Under a robot cart, a battery drawer 179 mm wide and 597 long, 30 kg with its batteries, needs a runway that it can slide out of to the rear. Taking the runway's front end as x = 0 and its underside as z = 0, it rests on a 25 mm cross tube at x 160 to 185, stands between two upright tubes 186 apart and 72.5 high at the same place, and meets a 25 mm square tube end-on at the front, centred 20 up; the rear end at x 600 hangs free. Drawn out, the drawer's weight acts at x 712, held down by keepers on two M6 screws a side at x 550 and 585, z 48.5, and two M6 bolts lock it from above at x 575, 55 either side of the middle; it is wet outdoors, and we build 100 a year.

The drawn-out drawer is the hard case: 300 N at 527 mm behind the cross tube is 158 N m on a runway that hangs free. A flat floor would sag, so the sides are folded up to make a channel.

It is laser cut and folded from 2.5 mm S235, welded into the frame and coated with it. The sides are 72.5 mm high, which lets them be welded to the upright tubes over their full height. The section has about 7,280 mm3 at its top edges, so the stress there is 22 MPa.

Outside width is 186 mm and inside 181, leaving the drawer 1 mm a side. The front edge turns up by 36 mm to give the square tube a flat face to weld to. The sides start 7.5 mm behind it, so the folds do not meet in a corner.

Two 12 mm holes drain the floor. The holes for the locking bolts take pressed-in M6 nuts.

The part in build123d (millimetres):

```python
"""Battery tray. The drawer's runway; its underside is z = 0, on the cross tube. Its front end is at x = 285 here, so each x is 285 more than when counted from that end."""

import math
from build123d import *

FRONT = (-1, 0, 0)
CLEAR = {3: 3.4, 4: 4.5, 5: 5.5, 6: 6.6, 8: 9, 10: 11}  # ISO 273, medium
TYRE_D = 300
AXLE_Z = TYRE_D / 2
TUBE = 25
MAIN_X = 457.5
TRAY_X = (285, 885)
TRAY_W = 186
TRAY_Z = 100
TRAY_T = 2.5
TRAY_LIP = 36
BATTERY = (197, 165, 170)
PAD_GAP = 6
DRAWER_X = (293, 890)
DRAWER_T = 2
DRAWER_SIDE = 36
DRAWER_Z = TRAY_Z + TRAY_T
BATTERY_BODY = BATTERY[0] - 2
BATTERY_PITCH = BATTERY_BODY + 2 * PAD_GAP + DRAWER_T
BATTERY_X = [DRAWER_X[0] + DRAWER_T + PAD_GAP + BATTERY_BODY / 2 + k * BATTERY_PITCH for k in (0, 1)]
CLINCH_M6 = 8.75
KEEPER, KEEPER_X, KEEPER_SCREWS = (70, 18, 6), TRAY_X[1] - 35, [(-15, 0), (20, 0)]
KEEPER_Z, DRAWER_BOLTS = DRAWER_Z + DRAWER_SIDE + 1 + KEEPER[1] / 2, [(860, -55), (860, 55)]
DRIVE_TILT = 28
ARM_PIVOT = (250, -93)


def polar(r, *angles):
    return [(r * math.cos(math.radians(a)), r * math.sin(math.radians(a))) for a in angles]


def shifted(points, at):
    return [(at[0] + x, at[1] + y) for x, y in points]


def swung(point, angle):
    return polar(math.hypot(*point), math.degrees(math.atan2(point[1], point[0])) + angle)[0]


PIVOT_Z = AXLE_Z + swung(ARM_PIVOT, DRIVE_TILT)[1]
SILL_Z = round(PIVOT_Z)
CUT = Mode.SUBTRACT


def outline(points, plane=Plane.XY):
    """A closed sketch; a third number rounds that corner."""
    with BuildSketch(plane) as sketch:
        with BuildLine():
            Polyline(*[p[:2] for p in points], close=True)
        make_face()
        for x, y, r in (p for p in points if len(p) == 3):
            fillet(sketch.vertices().sort_by_distance((x, y, 0))[0], r)
    return sketch.sketch


def folded(line, t, plane, r=None):
    """The section of a bent sheet: one face follows the line, and the metal lies to its left."""
    r, near, far = r or t, [], []
    ways = [(Vector(*b) - Vector(*a)).normalized() for a, b in zip(line, line[1:])]
    for (x, y), a, b in zip(line, [ways[0], *ways], [*ways, ways[-1]]):
        mitre, turn = (a + b) * (t / (1 + a.dot(b))), a.cross(b).Z
        radii = [(), ()] if abs(turn) < 1e-9 else [(r + t,), (r,)] if turn > 0 else [(r,), (r + t,)]
        near.append((x, y, *radii[0]))
        far.append((x - mitre.Y, y + mitre.X, *radii[1]))
    return outline(near + far[::-1], plane)


def rounds(d, z0, z1, at=((0, 0),), plane=Plane.XY, mode=Mode.ADD, taper=0):
    """Round bosses from z0 to z1 above the plane."""
    with BuildSketch(plane.offset(z0)) as sketch:
        with Locations(*at):
            Circle(d / 2)
    extrude(sketch.sketch, amount=z1 - z0, taper=taper, mode=mode)


def holes(d, z0, z1, at=((0, 0),), plane=Plane.XY):
    rounds(d, z0, z1, at, plane, CUT)


(front, rear), wide, wall = TRAY_X, TRAY_W / 2, SILL_Z - TUBE / 2 - TRAY_Z
with BuildPart() as part:
    extrude(folded([(-wide, wall), (-wide, 0), (wide, 0), (wide, wall)], TRAY_T, Plane.YZ.offset(rear)), amount=rear - front - 3 * TRAY_T, dir=FRONT)
    extrude(folded([(front, TRAY_LIP), (front, 0), (MAIN_X, 0)], TRAY_T, Plane.XZ), amount=wide - 4 * TRAY_T, both=True)
    holes(CLEAR[6], -wide, wide, shifted(KEEPER_SCREWS, (KEEPER_X, KEEPER_Z - TRAY_Z)), Plane.XZ)
    holes(CLINCH_M6, 0, TRAY_T, DRAWER_BOLTS)
    holes(12, 0, TRAY_T, [(x, 0) for x in BATTERY_X])  # drains

result = part.part
```
